Two gear shafts in a robot's forearm run in bearings that are pushed into a plate from one side. Design what stops them from coming out again.

Positions are (y, z) from the forearm's axis. The bearings, 20 × 32 × 10 mm, are centred at (−92.4, ±19.6) and end flush with the floor of a 2 mm deep step in the plate. The step begins at y −71; a cover limits you to y −118, and to z ±36 at y −113.5.

Through the upper bearing's side comes a circlip that sweeps 27 mm. On the lower shaft a gear, 42 mm across, turns 2 mm above the plate's face. Sliding splines push the bearings with about 160 N each. All in grease, 1,500 a year.

The push is small and the space is thin, so one 2 mm sheet of S355 holds both bearings. It fills the step exactly and leaves the lower gear its 2 mm. It is laser-cut, deburred and blackened, with no machining.

Each opening is 29 mm. That overlaps the bearing's outer ring by 1.5 mm all round, yet clears the circlip's sweep by 1 mm.

Two M4 screws lie between the bearings, one near each edge. Their heads stand up beside the lower gear, so both are moved 3 mm toward the upper bearing. This leaves at least 2.3 mm of air to the gear's teeth; on the centre line the closer head would touch them.

The outline narrows toward the cover, with rounded corners.

The model, in OpenSCAD:

```openscad
// Bearing keeper. Here x and y are the brief's y and z, from the forearm's axis; the face at z = 0 lies on the bearings.

$fn = 96;
eps = 0.01;

CLEAR_M4 = 4.5;

function polar(radius, angle, about = [0, 0]) = about + radius * [cos(angle), sin(angle)];

// A whole outline from the corners of its upper half, given from left to right.
function mirrored(upper) = concat(
    [for (c = upper) [c[0], -c[1], c[2]]],
    [for (k = [len(upper) - 1 : -1 : 0]) upper[k]]
);

GEAR_MODULE = 1;
J5_TUBE_RADIUS = GEAR_MODULE * 45 / 2;
IDLER_RADIUS = GEAR_MODULE * 52 / 2;
SHAFT_GEAR_RADIUS = GEAR_MODULE * 40 / 2;
TRAIN_ANGLES = [168, 192];
IDLERS_AT = [for (a = TRAIN_ANGLES) polar(J5_TUBE_RADIUS + IDLER_RADIUS, a)];
SHAFTS_AT = [for (k = [0, 1]) polar(IDLER_RADIUS + SHAFT_GEAR_RADIUS, TRAIN_ANGLES[k], IDLERS_AT[k])];
KEEPER_SHEET = 2;
BEARING_KEEPER = mirrored([[-113.5, 32, 8], [-100, 40.5, 10], [-72, 38, 4]]);
KEEPER_BORE = 29;
KEEPER_SCREWS = [[-107.5, 3], [-78, 3]];

function unit(v) = v / norm(v);
function xy(c) = [c[0], c[1]];

// The arc of radius r that rounds corner p of a convex, counterclockwise outline.
function bend(before, p, after, r, steps = 24) =
    let (
        a = unit(before - p),
        b = unit(after - p),
        half = acos(a * b) / 2,
        centre = p + unit(a + b) * r / sin(half),
        first = p + a * r / tan(half) - centre,
        start = atan2(first[1], first[0]),
        sweep = 180 - 2 * half
    )
    [for (k = [0 : steps]) polar(r, start + sweep * k / steps, centre)];

// A closed outline through corners [u, v, radius].
module outline(corners) {
    n = len(corners);
    polygon([
        for (k = [0 : n - 1])
            each bend(xy(corners[(k + n - 1) % n]), xy(corners[k]), xy(corners[(k + 1) % n]), corners[k][2])
    ]);
}

module holes(points, d) {
    for (p = points)
        translate([p[0], p[1], -eps])
            cylinder(d = d, h = KEEPER_SHEET + 2 * eps);
}

difference() {
    linear_extrude(KEEPER_SHEET)
        outline(BEARING_KEEPER);
    holes(SHAFTS_AT, KEEPER_BORE);
    holes(KEEPER_SCREWS, CLEAR_M4);
}
```
